- Holds inductive end-of-travel sensors at the ends of a lift's guide rails. The same piece should serve top and bottom: 300 a year.
- Datum: midway between two 20 x 20 rails, at their end faces. The rails' centres are 71 apart, and each end is tapped M6.
- The mast's wall is 10 outward from the rails' centre line.
- The inner face of the trolley's steel side passes 28.4 inward of that line. It comes within 10 of the rails' end faces.
- Sensors: M8 x 1, 36 long, 4 mm range, with 13 mm nuts. They look outward at the trolley's side from 2 mm away.
- They stand 20 in from the rails' ends. The bottom end needs a second one at 113.
- An overrunning trolley must not hit a sensor. Constant light vibration.

To survive an overrun, the sensors have to stand beside the trolley's path, not across it. So the bracket has a foot on the rails' end faces and a tongue that reaches into the open middle of the trolley.

The foot is 91 wide, with two 6.6 holes 71 apart, and stops 0.5 short of the mast's wall. It lies wholly beyond the rails' ends, so the trolley still has its 10 mm. From there it narrows to a tongue 28 wide, which turns up 47 inward of the rails' line, 18.6 clear of the trolley's side. Two 8.4 holes sit at 20 and 113, and the sensors' nuts set the 2 mm gap. At the top the bracket is turned over and the second hole stays empty, which saves a second part.

It is laser-cut from 5 mm S235 and bent once. That thickness keeps the 126 mm tongue from trembling. Tumbling and zinc finish it.

The model, in build123d:

```python
"""Limit bracket. Across the ends of the right rails. Its sensor looks sideways at the trolley, so that an overrun cannot strike it; the lower one also holds
the foot limit"""

import math
from build123d import *

Y = Vector(0, 1, 0)
Z = Vector(0, 0, 1)
CUT = Mode.SUBTRACT


def tan(degrees):
    return math.tan(math.radians(degrees))


def about(size, middle=0):
    return middle - size / 2, middle + size / 2


CLEAR = {3: 3.4, 4: 4.5, 5: 5.5, 6: 6.6, 8: 9, 10: 11, 12: 13.5, 16: 17}
SHEET = 3
PLATE = 5
HEAVY = 6
MAST_Y = 90
WALL_Y = MAST_Y - SHEET
RAIL, RAIL_X, RAIL_Z = 20, (-2, 69), (415, 2135)
RAIL_Y, RAIL_MID = WALL_Y - RAIL / 2, sum(RAIL_X) / 2
BUFFER_H = 10
LIMIT_Y = 30
LIMIT_RISE = BUFFER_H + 10
FOOT_GAP = 130  # under the carriage where its automatic descent ends; ISO 13854 asks 120 for a foot
TROLLEY_Z = (605, 805)
UPRIGHT_Z = (235, 800)
BASE_Z = UPRIGHT_Z[0] - HEAVY
KFL003 = dict(bore=17, length=71, width=46, bolts=56, hole=7, base=7, height=22, grub=4)
FOOT_RISE = TROLLEY_Z[0] - (BASE_Z - KFL003["height"] - FOOT_GAP) - RAIL_Z[0]  # the foot limit's place over the rails' end


def place(point, way=Z, across=None):
    """A place whose z points along way."""
    return Location(Plane(Vector(point), x_dir=across, z_dir=way))


def rods(d, points, way, length, mode=Mode.ADD):
    with Locations(*[place(p, way) for p in points]):
        Cylinder(d / 2, length, align=(Align.CENTER, Align.CENTER, Align.MIN), mode=mode)


def holes(d, points, way=Z, depth=12):
    """Holes that begin at the points and run along way."""
    rods(d, [Vector(p) - way * 0.01 for p in points], way, depth + 0.01, CUT)


def outline(points):
    """A sketch through (u, v) or (u, v, corner radius)."""
    with BuildSketch() as sketch:
        Polygon(*[p[:2] for p in points], align=None)
        for u, v, radius in [p for p in points if len(p) == 3]:
            fillet(sketch.vertices().sort_by_distance((u, v, 0))[0], radius)
    return sketch.sketch


def prism(points, height, plane=Plane.XY, mode=Mode.ADD):
    extrude(plane * outline(points), height, dir=plane.z_dir, mode=mode)


def inset(points, gaps, normal=Z):
    """The corners of an anticlockwise outline whose edges have each moved inward by their gap."""
    ways = [(b - a).normalized() for a, b in zip(points, points[1:] + points[:1])]
    turns = [ways[k - 1].cross(ways[k]).dot(normal) for k in range(len(points))]
    return [p + (ways[k] * gaps[k - 1] - ways[k - 1] * gaps[k]) / turns[k] for k, p in enumerate(points)]


def folded(t, metal, *facets):
    """Sheet metal of thickness t. The facets outline one of its faces by (x, y, z) or (x, y, z, corner radius), the first with its metal toward
    metal. Each further facet hangs on an earlier one, by a bend of inner radius t along the edge that they share."""
    def corners(facet):
        return [Vector(p[:3]) for p in facet]

    def edges(facet):
        return list(zip(corners(facet), corners(facet[1:] + facet[:1])))

    def normal(facet):
        return sum((a.cross(b) for a, b in edges(facet)), Vector()).normalized()

    def shared(parent, child):
        for i, (a, b) in enumerate(edges(parent)):
            way = (b - a).normalized()
            for j, (c, d) in enumerate(edges(child)):
                low, high = sorted([(c - a).dot(way), (d - a).dot(way)])
                if max((p - a).cross(way).length for p in (c, d)) < 1e-4 and min(high, (b - a).length) - max(low, 0) > t:
                    return i, j, way, (d - c).dot(way) > 0

    facets = [[tuple(p) for p in facet] for facet in facets]
    if normal(facets[0]).dot(metal) < 0:
        facets[0].reverse()
    backs, bends = [[0] * len(facet) for facet in facets], []
    for child in range(1, len(facets)):
        parent = next(k for k in range(child) if shared(facets[k], facets[child]))
        if shared(facets[parent], facets[child])[3]:
            facets[child].reverse()
        i, j, way, _ = shared(facets[parent], facets[child])
        first, second = normal(facets[parent]), normal(facets[child])
        angle = first.get_angle(second)
        reach = -t if first.cross(second).dot(way) > 0 else 2 * t  # from the outlined face to the bend's axis
        backs[parent][i] = backs[child][j] = abs(reach) * tan(angle / 2)
        bends.append((parent, i, child, j, way, first, first.cross(second), angle, reach))
    flats = [inset(corners(facet), back, normal(facet)) for facet, back in zip(facets, backs)]
    zones = []
    for parent, i, child, j, way, first, axis, angle, reach in bends:
        a = flats[parent][i]
        ends = [[(k, n % len(flats[k])) for k, n in pair] for pair in (((parent, i), (child, j + 1)), ((parent, i + 1), (child, j)))]
        low, high = (pick((flats[k][n] - a).dot(way) for k, n in pair) for pick, pair in zip((max, min), ends))
        for along, (_, (k, n)) in zip((low, high), ends):
            if abs(step := along - (flats[k][n] - a).dot(way)) < t / 2:  # a flange that is all but as wide as its bend ends with it
                flats[k][n] += way * step
        section = [a + way * low, a + way * high, a + way * high + first * t, a + way * low + first * t]
        zones.append((Face(Wire.make_polygon(section)), Axis(a + first * reach, axis), angle))
    for facet, flat in zip(facets, flats):
        plane = Plane(flat[0], z_dir=normal(facet))
        prism([(*tuple(plane.to_local_coords(p))[:2], *given[3:]) for p, given in zip(flat, facet)], t, plane)
    for section, axis, angle in zones:
        revolve(section, axis, angle)


def at_y(y, points):
    return [(p[0], y, *p[1:]) for p in points]


def at_z(z, points):
    return [(*p[:2], z, *p[2:]) for p in points]


def flange(us, root, tip, radius=0):
    """An oblong from its bend at root to its tip, whose corners may be rounded."""
    corner = (radius,) if radius else ()
    return [(us[0], root), (us[1], root), (us[1], tip, *corner), (us[0], tip, *corner)]


def grid(us, vs):
    return [(u, v) for u in us for v in vs]


RAIL_REACH, RAIL_HOLES = RAIL_X[1] - RAIL_MID + RAIL / 2, [(x - RAIL_MID, 0) for x in RAIL_X]

with BuildPart() as part:
    root, half_w = LIMIT_Y - RAIL_Y, 14
    half = [(RAIL_REACH, 9.5, 3), (RAIL_REACH, -10, 3), (half_w, -18), (half_w, root)]
    folded(PLATE, -Z, at_z(0, half + [(-p[0], *p[1:]) for p in reversed(half)]), at_y(root, flange(about(2 * half_w), 0, FOOT_RISE + 13, 5)))
    holes(CLEAR[6], RAIL_HOLES, -Z)
    holes(8.4, at_y(root, grid([0], (LIMIT_RISE, FOOT_RISE))), -Y)

result = part.part
```
